- A ledge along the front of an easel's crossbar; it takes a canvas 19 mm deep, or brushes and tubes.
- Datum: the crossbar's front face, at its middle.
- The bar is 500 mm long and has a groove 11 mm deep and 3.3 mm high along its whole front. Over the last 50 mm at each end, the lip under the groove is cut back by 6 mm.
- Six 3 mm wood screws come up through the bar's lower lip, 5 mm behind the datum, 75 mm apart and centred.
- It may stand out at most 65 mm, or the folded easel becomes too thick.
- A hand may press on its front edge with 100 N.
- Paint, water and indoor damp.
- 20,000 a year.

The groove calls for a 3 mm board. Solid wood that thin would split along its grain under a hand, so I use birch plywood, whose crossed middle layer keeps the faces from splitting.

It is 62 mm wide: 11 mm in the groove and 51 mm in front. With a canvas standing on it, 32 mm remain for brushes. If 100 N at the edge spreads over about 100 mm of the root, 100 × 51 / 150 mm³ gives 34 MPa. That is a fair load for birch plywood along the grain of its faces, but across it a board of three thin layers breaks well below that. So the face grain must run from the groove to the front edge. At a corner the lip is cut back, which makes the lever 57 mm, and less board shares the load, so both places need a test.

The shape stays a plain rectangle, sawn from sheet, with six 3.3 mm clearance holes 6 mm from the back edge. White paint keeps water and colour out of the wood. The edge in the groove stays bare, because glue holds on wood and not on paint.

The model, in FreeCAD:

```python
"""Shelf. x runs forward from its back edge, 11 mm behind the bar's front face, y along the bar from its middle, z up from the shelf's underside."""

import FreeCAD as App
import Part
from FreeCAD import Vector

TRAY_L = 500
TRAY_T = 16
GROOVE_DEPTH = 11
SHELF_T = 3
SHELF_W = 62
SHELF_SCREWS, SHELF_PITCH, SHELF_SCREW_X = 6, 75, 11  # from below, through lip and shelf into the bar
SCREW_HOLE = 3.3
SHELF_YS = [(i - (SHELF_SCREWS - 1) / 2) * SHELF_PITCH for i in range(SHELF_SCREWS)]
SHELF_X = TRAY_T - GROOVE_DEPTH

shelf = Part.makeBox(SHELF_W, TRAY_L, SHELF_T, Vector(0, -TRAY_L / 2, 0))
holes = [
    Part.makeCylinder(SCREW_HOLE / 2, SHELF_T + 2, Vector(SHELF_SCREW_X - SHELF_X, y, -1))
    for y in SHELF_YS
]
shelf = shelf.cut(holes)

result = shelf
Part.show(result)
```
